This part is the floor and rear wall of a 230 V bench heater. The origin is on the bench below the well's centre, with y to the rear.
- Rubber feet, 10 mm high: x ±72.5, y −108 and 100.
- The well (25 N) stands on M4 standoffs at x ±78, y ±56, z 12.5. Pressing tubes in adds 100 N.
- Cheeks: inner faces x ±96.5, rear edges ±74.5; bottom lips, which at the inner faces leave y −142.2 to 117.6 free for the floor; screw posts x ±92.5, y ±76, z 12.5.
- Front apron: lower end slants from y −146.2, z 9.6 up to y −144.8, z 11.7; above it the apron leans 34° to the rear. The top plate's slot takes the wall at y 119.9 to 122.5, z 98.5.
- Inlet (27.5 x 32 mm) and switch (19.4 x 22) snap into 2 mm panels at x 55, z 34 and 66. The lead may pull 60 N.
- Power board: underside z 20, screws at x ±57.5, y −123.5 and −80.5. Cable ties hold its mains wires to the floor at x 56, y 45 and −35.
- Reset button above x 0, y −10, for a 2 mm rod.
Cooling air enters below; openings stay under 2.5 mm. Make 1,500 yearly.

The floor has to carry a loaded well to four feet, and the wall has to hold the mains inlet against a pull. I mould both in one piece in PC-ABS V0, which is flame-retardant, as mains parts sit on it.

The floor is 2.5 mm thick. Two ribs, 13 mm high, run over the feet. With 20 mm of floor as flange, a central push gives 1,560 N mm / 92 mm³ = 17 MPa. A push at one corner can about double that, so it needs a test. Cross ribs, 7 mm high, tie the cheeks' posts to the deep ones. The wide part of the floor ends at y 117.3, so that its rear outer corners clear the cheeks' lips by 0.3 mm. At y 117.6 they would clear them by only 0.02 mm, which is less than moulding can hold.

The rear wall is 2 mm thick to suit the snaps. Gussets 19 mm deep and 60 high stand on both sides of the inlet and brace the wall against the lead. Draft draws their rear edges forward as they rise, so they start 1.2 mm deep in the wall and are still 0.1 mm deep at the top. Started 0.2 mm less deep, they would leave a slit of up to 0.07 mm along the wall over their top 4 mm. One slide in the mould forms both cut-outs.

Air enters through twelve slots of 2 x 50 mm. A tube 8 mm high guides the reset rod, and 7.5 mm bosses carry the board.

The model, in CadQuery:

```python
"""Base. Floor and rear wall."""

from math import cos, radians, sin, tan
import cadquery as cq

SIDES = (-1, 1)
WALL = 2.5
RIB_DRAFT = 0.5
GAP = 0.2
SEAM = 74.5
SIDE = 99
TOP = 102
REAR = 124
SKIRT_T = 1.5
CORNER = 3.5
SLOPE = 34
FASCIA_RISE = 13
PANEL = cq.Plane((0, -152, 30.5), (1, 0, 0), (0, -cos(radians(SLOPE)), sin(radians(SLOPE))))  # the fascia's face, from its lower edge
VENT_PITCH = 6.5
BOSS_D = 6.2
PILOT = 2.3
POST_X = 92.5
POST_Y = 76
POST_CLEAR = 3.9
BEAM_X, BEAM_H, FOOT_Y = 72.5, 13, (-108, 100)  # two deep ribs carry the well to the feet, and run on into the rear wall
FOOT_H = 10
FLOOR = FOOT_H + WALL
BASE_X, BASE_FRONT, NOSE_H = SIDE - WALL - 0.3, -142, 3
BACK_Y, BACK_T, BACK_TOP = REAR - SKIRT_T - GAP, 2, TOP - CORNER
BACK = cq.Plane((0, BACK_Y, TOP), (-1, 0, 0), (0, cos(radians(RIB_DRAFT)), -sin(radians(RIB_DRAFT))))  # the rear wall's outside, measured from the case's top, 3.7 mm above the wall's
RIB_T, RIB_H, RIB_Y = 1.6, 7, 70  # two cross ribs carry the cheeks' posts to the deep ones
INLET_AT, INLET_CUT = (-55, -68), (27.5, 32)  # IEC 60320 C14 with fuse drawer
SWITCH_AT, SWITCH_CUT = (-55, -36), (19.4, 22)
GUSSET_X, GUSSET = (30, BEAM_X), (21, 60)  # on both sides of inlet and switch
BRIDGES, BRIDGE = [(56, 45), (56, -35)], (9, 2.4, 4)  # for cable ties
INTAKE_AT, INTAKE_SLOTS, INTAKE_L = (-10, 28), 12, 50
RESET_GUIDE = 8  # a tube leads a 2 mm rod to the cut-out's button
SPACER_HOLE = 5
SPACERS = [(s * 78, t * 56) for s in SIDES for t in SIDES]
CUTOUT_AT = (0, -10)
POWER_AT = (0, -102, FLOOR + 7.5)
POWER_HOLES = [(x, s * 21.5) for x in (-57.5, 57.5) for s in SIDES]
POWER_PILOT = 8.5  # depth of its screws' holes


def on_panel(up, out=0):
    """y and z of a point up the fascia and out from it."""
    return PANEL.toWorldCoords((0, up, out)).toTuple()[1:]


def at_height(z, out):
    """y and z where a face parallel to the fascia reaches height z."""
    return on_panel((z - on_panel(0, out)[1]) / cos(radians(SLOPE)), out)


def cored(d, depth):
    """A moulded hole, down from z = 0; d is its size half way."""
    lean = depth / 2 * tan(radians(RIB_DRAFT))
    return cq.Workplane(obj=cq.Solid.makeCone(d / 2 - lean, d / 2 + lean, depth, cq.Vector(0, 0, -depth)))


def boss(height, d=BOSS_D, pilot=PILOT):
    """A screw boss that stands on z = 0."""
    part = cq.Workplane(obj=cq.Solid.makeCone(d / 2 + height * tan(radians(RIB_DRAFT)), d / 2, height))
    return part.cut(cored(pilot, height).translate((0, 0, height)))


# the wide floor stays 0.3 clear of the cheeks' lips, which draft brings forward to y 117.6
wide_end, wall, nose = REAR - WALL - CORNER - 0.7, BACK_Y - BACK_T, at_height(FLOOR, -FASCIA_RISE - CORNER)[0]

back = (
    cq.Workplane(BACK)
    .moveTo(0, FOOT_H - TOP)
    .rect(2 * (SEAM - GAP), BACK_TOP - GAP - FOOT_H, centered=(True, False))
    .moveTo(*INLET_AT)
    .rect(*INLET_CUT)
    .moveTo(*SWITCH_AT)
    .rect(*SWITCH_CUT)
    .extrude(-BACK_T)
)

floor = (
    cq.Workplane("XY", origin=(0, 0, FOOT_H))
    .moveTo(0, BASE_FRONT)
    .rect(2 * BASE_X, wide_end - BASE_FRONT, centered=(True, False))
    .extrude(WALL)
    .moveTo(0, nose)  # reaches in under the apron
    .rect(2 * (SEAM - GAP), wall - nose, centered=(True, False))
    .extrude(WALL)
    .rarray(2 * POST_X, 2 * POST_Y, 2, 2)
    .circle(POST_CLEAR / 2)
    .cutBlind(WALL)
    .pushPoints(SPACERS)
    .circle(SPACER_HOLE / 2)
    .cutBlind(WALL)
    .pushPoints([CUTOUT_AT])
    .circle(PILOT / 2 + GAP / 4)
    .cutBlind(WALL)
    .center(*INTAKE_AT)
    .rarray(VENT_PITCH, 1, INTAKE_SLOTS, 1)
    .slot2D(INTAKE_L, 2, 90)
    .cutBlind(WALL)
)
base = back.union(floor)

on_floor = cq.Workplane("XY", origin=(0, 0, FLOOR))
base = base.union(
    on_floor.pushPoints([(s * BEAM_X, FOOT_Y[0]) for s in SIDES])
    .rect(RIB_T, wall - FOOT_Y[0], centered=(True, False))
    .extrude(BEAM_H, taper=RIB_DRAFT)
)
for y, half, high in (*((s * RIB_Y, BASE_X - 1, RIB_H) for s in SIDES), (BASE_FRONT, BEAM_X, NOSE_H)):
    base = base.union(on_floor.pushPoints([(0, y)]).rect(2 * half, RIB_T).extrude(high, taper=RIB_DRAFT))

slope = cq.Plane((0, BACK_Y - GUSSET[0], FLOOR + 2), (1, 0, 0), (0, GUSSET[1] - 2, 3 - GUSSET[0]))
gusset = (
    on_floor.pushPoints([(0, wall + 2 * GAP - GUSSET[0] / 2)])  # deep enough to stay in the wall up to the top, in spite of draft
    .rect(RIB_T + 0.5, GUSSET[0])
    .extrude(GUSSET[1], taper=RIB_DRAFT)
    .cut(cq.Workplane(slope).rect(200, 200).extrude(-100))
)
for s in SIDES:
    for x in GUSSET_X:
        base = base.union(gusset.translate((s * x, 0, 0)))

base = base.union(boss(RESET_GUIDE).translate((*CUTOUT_AT, FLOOR)))
for x, y in POWER_HOLES:
    at = (POWER_AT[0] + x, POWER_AT[1] + y)
    base = base.union(boss(POWER_AT[2] - FLOOR).translate((*at, FLOOR)))
    base = base.cut(cored(PILOT, POWER_PILOT).translate((*at, POWER_AT[2])))

# each bridge spans a window in the floor
bridges = cq.Workplane("XY", origin=(0, 0, FOOT_H)).pushPoints(BRIDGES)
base = base.union(bridges.box(BRIDGE[1], BRIDGE[0], WALL + BRIDGE[2], centered=(True, True, False)))
base = base.cut(bridges.box(BRIDGE[1], BRIDGE[0] - 2 * RIB_T, WALL + BRIDGE[2] - RIB_T, centered=(True, True, False)))

result = base
```
